Needed: the piece between a gripper's lifting servo and the U-shaped sheet frame that holds it on a rail. Ten a year, used indoors.
- The frame is 38 mm high inside and 35 mm wide. Its upper and lower flanges have 2.2 mm holes, 5 and 14 mm either side of the middle, 10.5 mm ahead of the rail. All four lower holes take a screw; of the upper ones only two do, 5 mm to one side of the middle and 14 mm to the other.
- The servo is held by four lugs with 2.7 mm holes, 17 mm apart across and 30 mm apart in height, centred on the frame. Spacers 5 mm across stand between lugs and plate.
- The servo is fitted first; the pair then slides into the frame from the front.
- Behind the plate, screw heads stand 4.75 mm off the rail.
- A stalled finger tilts the joint with 8.3 N m and twists it with 2.7 N m.

The frame's screws come from above and below, so this plate needs threads in its edges, and that sets its thickness. At 6 mm an M2 thread has 2 mm of metal on either side. I mill it from 6061-T6 bar, 34 × 37.7 mm, which leaves 0.3 mm of play in the frame.

Each edge has four M2 threads, 4.8 mm deep in holes drilled to 6 mm. The inner pair, at 5 mm, passes the servo's 2.7 mm screw holes at 8.5 mm with about 1 mm between them. The tilt pulls each edge forward or back with 8.3 / 0.0377 = 220 N, across the screws. The upper edge has only two, unevenly placed, and the one nearer the middle takes up to 220 × 14 / 19 = 162 N. On the 2.07 mm² of an M2 that is 78 MPa of shear, which a steel screw bears easily. But its hole in the frame is 0.2 mm wider than the screw, so only friction keeps the plate from shifting. The twist adds 2.7 / 0.0377 = 72 N along the edge, or 36 N a screw, at right angles to the 162 N: 166 N together. At a friction of 0.15 that takes 1110 N of clamping. The frame's screws are therefore class 12.9, tightened to 0.45 N m, which gives about 0.45 / (0.2 × 0.002) = 1125 N. That leaves next to nothing over, so they go in with thread lock, lest a slip loosen them.

The plate's rear face lies 7.5 mm from the rail, clear of the screw heads behind it. A window of 22 × 20 mm opens the middle; above and below it 8.85 mm remains, more than the drilled depth. Three 2.2 mm holes run through each side.

The model, in build123d:

```python
"""Mount plate.

The origin is the plate's middle, 10.5 ahead of the rail; x runs along the rail, y up and z forward, to the servo.
"""

from build123d import *

SIDES = (-1, 1)  # left, right
LUG_Y = 15
LUG_X = (-4.2, 12.8, 29.8)
M2_CLEAR = 2.2
M25_CLEAR = 2.7
MOUNT_H = 38
MOUNT_HOLES = (-14, -5, 5, 14)  # the inner pair clears the servo's screws
PLATE_W, PLATE_T, PLATE_PLAY, PLATE_WINDOW, PLATE_WINDOW_R, PLATE_R = 34, 6, 0.3, (22, 20), 4, 1
PLATE_SIDE_HOLES, EDGE_THREAD_DEPTH, EDGE_DRILL_DEPTH, M2_CORE = (-7, 0, 7), 4.8, 6, 1.6

height = MOUNT_H - PLATE_PLAY
with BuildPart() as plate:
    with BuildSketch():
        RectangleRounded(PLATE_W, height, PLATE_R)
        RectangleRounded(*PLATE_WINDOW, PLATE_WINDOW_R, mode=Mode.SUBTRACT)
    extrude(amount=PLATE_T / 2, both=True)
    with GridLocations(LUG_X[1] - LUG_X[0], 2 * LUG_Y, 2, 2):
        Hole(M25_CLEAR / 2)
    # M2 threads in the top and bottom edges for the frame; spare clearance holes for M2 through the sides
    for way in SIDES:
        with Locations(*[Location((x, -way * height / 2, 0), (way * 90, 0, 0)) for x in MOUNT_HOLES]):
            CounterBoreHole(M2_CORE / 2, 1, EDGE_THREAD_DEPTH, EDGE_DRILL_DEPTH)
    with BuildSketch(Plane.YZ):
        with Locations(*[(y, 0) for y in PLATE_SIDE_HOLES]):
            Circle(M2_CLEAR / 2)
    extrude(amount=PLATE_W, both=True, mode=Mode.SUBTRACT)

result = plate.part
```
